We need the floor plate of a 35 kg benchtop centrifuge, 3,000 a year. Origin on the spin axis, x to the user's left, y to the front, in mm.

- M6 foot studs: (±147.5, −157) and (±147.5, 182), each under a 32 mm pad.
- M6 motor mounts: radius 82 at 90, 210 and 330°.
- M6 guard-ring screws from below: radius 176 at 45, 135, 216 and 324°.
- M5: strut bracket (145.2, −67) and (145.2, −53); front cover, from below, (±45, 193).
- M3: power board (−106.5 and 67.5, −158.5 and −73.5) and (−19.5, −73.5); resistor (106.5, −15) and (143.5, 55).
- M4 earth studs: (115, −75), (90, −85), (−130, −30), (−126, −135).

A conductive foam strip 246 long lies on top along y = −172.5. Stay within x ±178 and y −200 to 204. The strut can pull up with 780 N at x = 157, on a bracket whose foot ends at x = 136.2. Spilt ethanol may reach it.

Everything heavy hangs on this plate, and most screws can be reached from one side only. So I want threads in the plate itself. Mild steel 5 mm thick gives an M5 screw six turns and an M3 up to ten, without loose nuts. The strut's 780 N is shared by two M5 screws, but it pulls 11.8 mm outside them, and the bracket levers on its inner edge, 9 mm inside them. So they carry 780 × 20.8 / 9 = 1,800 N, or 900 N each. That is 63 N/mm² in an M5 screw's 14.2 mm², which it bears easily.

The outline is laser-cut, 336 wide, and ends at y = 202, short of the front cover. Eleven 6.6 mm holes pass the M6 screws and studs. Four 4 mm holes take the earth studs.

The rear edge carries a lip 246 wide, as long as the foam strip, folded down by 20 degrees. A notch 6 wide and 12 long at each end lets the lip bend without tearing the corners, which stay flat beside the feet. The threaded holes are drilled and tapped after cutting. Powder paint follows, masked in the threads and where earth contacts need bare steel.

The part in build123d (millimetres):

```python
"""Base."""

from math import cos, radians, sin
from build123d import *

SIDES = (-1, 1)
CLEAR = {3: 3.4, 4: 4.5, 5: 5.5, 6: 6.6}


def polar(r, angle):
    return r * cos(radians(angle)), r * sin(radians(angle))


def mirrored(points):
    return [(s * x, y) for x, y in points for s in SIDES]


BASE_T, BASE_W, BASE_REAR, BASE_FRONT = 5, 336, -175, 202
LIP_W, LIP_L, LIP_ANGLE, LIP_R, NOTCH_W, NOTCH_L = 246, 18, 20, 6, 6, 12
FEET = mirrored([(147.5, -157), (147.5, 182)])
EARTH_STUDS = [(115, -75), (90, -85), (-130, -30), (-126, -135)]  # for motor, mains, bowl and shell
SHEET, BEND_R = 1.5, 1.5
FASCIA_SCREWS = mirrored([(45, 193)])
STRUT_X = 157
STRUT_LOW_Y = -60
EYE_T = 6
BRACKET_HOLES = mirrored([(7, -15)])
LEG_ANGLES = (45, 135, 216, 324)
LUG_SCREW_R = 176
MOUNTS = [polar(82, a) for a in (90, 210, 330)]
POWER_AT = (-19.5, -116)
POWER_POSTS = [(u, v) for u in (-87, 87) for v in (-42.5, 42.5)] + [(0, 42.5)]
RESISTOR_AT = (125, 20)
RESISTOR_HOLES = [(-18.5, -35), (18.5, 35)]


def outline(points):
    """A face through corners (u, v) or (u, v, radius)."""
    with BuildSketch() as s:
        with BuildLine():
            Polyline(*[p[:2] for p in points], close=True)
        make_face()
        for u, v, r in (p for p in points if len(p) == 3):
            fillet(s.vertices().sort_by_distance((u, v, 0))[0], r)
    return s.sketch


def both_sides(points):
    return outline([*points, *[(-p[0], *p[1:]) for p in reversed(points)]])


def strip(points, t=SHEET, r=BEND_R):
    """The section of bent sheet along its middle line."""
    with BuildSketch() as s:
        with BuildLine():
            FilletPolyline(*points, radius=r + t / 2)
        trace(line_width=t)
    return s.sketch


def prism(face, plane, start, end):
    with BuildPart() as p:
        with BuildSketch(plane.offset(start)):
            add(face)
        extrude(amount=end - start, dir=plane.z_dir)
    return p.part


BRACKET_X = STRUT_X + EYE_T / 2 + 0.2
BRACKET_SCREWS = [(BRACKET_X + v, STRUT_LOW_Y + u) for u, v in BRACKET_HOLES]
BASE_TAPS = {5: BRACKET_SCREWS + FASCIA_SCREWS,
             3: [(POWER_AT[0] + u, POWER_AT[1] + v) for u, v in POWER_POSTS] + [(RESISTOR_AT[0] + u, RESISTOR_AT[1] + v) for u, v in RESISTOR_HOLES]}

ear, lip, root = BASE_W / 2, LIP_W / 2, BASE_REAR + NOTCH_L
tip = polar(LIP_L, 180 + LIP_ANGLE)
with BuildPart() as p:
    with BuildSketch():
        add(both_sides([(lip, root, 2.9), (lip + NOTCH_W, root, 2.9), (lip + NOTCH_W, BASE_REAR + 6), (lip + NOTCH_W + 6, BASE_REAR), (ear - 4, BASE_REAR),
                        (ear, BASE_REAR + 4), (ear, BASE_FRONT - 4), (ear - 4, BASE_FRONT)][::-1] + [(lip, root - 5)]))
    extrude(amount=BASE_T)
    add(prism(strip([(root - 5, BASE_T / 2), (BASE_REAR, BASE_T / 2), (BASE_REAR + tip[0], BASE_T / 2 + tip[1])], BASE_T, LIP_R), Plane.YZ, -lip, lip))
    chamfer([e for e in p.edges() if e.center().Y < BASE_REAR + tip[0] + 0.5 and abs(e.length - BASE_T) < 0.01], 5)
    with Locations(*FEET, *MOUNTS, *[polar(LUG_SCREW_R, a) for a in LEG_ANGLES]):
        Hole(CLEAR[6] / 2)
    with Locations(*EARTH_STUDS):
        Hole(2)
    for d, places in BASE_TAPS.items():
        with Locations(*places):
            Hole(d / 2)

result = p.part
```
